Beside the rider of a tow tractor hangs a 1.9 kg touchscreen. Design the arm that carries it and hides its cable. Coordinates in mm: x from the centreline (right is negative), y back from the bumper, z from the floor.

- Lower end: square on a horizontal foot plate, centred at (-290, 592, 854).
- Upper end: square on the screen's plate, centred at (-534, 796, 1077). The plate faces right and 31° upward.
- Both plates have a 22 mm hole for the cable, which is 5.5 mm thick.
- A computer housing fills the space inboard of x = -306 and behind y = 692, up to z = 1018. Stay 20 mm clear of it.
- A hand may lean on the screen with 200 N, 345 mm sideways from the foot's centre.
- 150 a year, used indoors.

The two ends face different ways and lie in no common upright plane with the screen's axis, so the arm needs two bends in two planes. One bent tube does that, and its bore hides the cable.

I take 28 × 3 mm tube in S235. Its 22 mm bore matches both plates. The leaning hand gives 200 × 0.345 = 69 Nm at the foot, and with a section modulus of 1,334 mm³ that is 52 MPa.

The tube rises straight from the foot, turns 74° toward the rear right, then 51° into the screen's axis. Both bends have a 55 mm radius, about twice the diameter, so one tool makes both. Straight lengths of 53 mm or more remain at each end and between the bends. The middle run passes the housing's corner with over 30 mm to spare.

The part in build123d (millimetres):

```python
"""Screen arm. The origin is the centre of its lower end, which sits at (-290, 592, 854) on the tractor; the axes run the same way."""

from math import cos, radians, sin, tan
from build123d import *

WIDTH = 1103
TOP_Z = 836
TOP_T = 12
DECK_Z = TOP_Z + TOP_T
CAGE_AT = (421, 1380)
CAGE_R = 58
CAP_T = 6
ARM_D = 28
ARM_WALL = 3
ARM_R = 55
ARM_AT = (-290, 592)
SCREEN, SCREEN_TILT, SCREEN_Y, SCREEN_Z = (290, 217, 34), 31, 796, 1005
SCREEN_OUT = Vector(-cos(radians(SCREEN_TILT)), 0, sin(radians(SCREEN_TILT)))
SCREEN_UP = Vector(sin(radians(SCREEN_TILT)), 0, cos(radians(SCREEN_TILT)))
SCREEN_BACK = Vector(CAGE_AT[0] + CAGE_R - WIDTH, SCREEN_Y, SCREEN_Z) + SCREEN_UP * SCREEN[1] / 2 - SCREEN_OUT * SCREEN[2]
ARM_FOOT = Vector(*ARM_AT, DECK_Z + CAP_T)
ARM_PATH = [Vector(), Vector(0, 0, 95), SCREEN_BACK - SCREEN_OUT * 115 - ARM_FOOT, SCREEN_BACK - SCREEN_OUT * CAP_T - ARM_FOOT]


def arm_path():
    with BuildLine() as path:
        here = ARM_PATH[0]
        for before, corner, after in zip(ARM_PATH, ARM_PATH[1:], ARM_PATH[2:]):
            come, go = (corner - before).normalized(), (after - corner).normalized()
            back = ARM_R * tan(radians(come.get_angle(go)) / 2)
            Line(here, corner - come * back)
            here = corner + go * back
            TangentArc(corner - come * back, here, tangent=come)
        Line(here, ARM_PATH[-1])
    return path.wire()


path = arm_path()
d = ARM_D
wall = ARM_WALL

with BuildPart() as part:
    with BuildSketch(Plane(path @ 0, z_dir=path % 0)):
        Circle(d / 2)
        if wall:
            Circle(d / 2 - wall, mode=Mode.SUBTRACT)
    sweep(path=path)

result = part.part
```
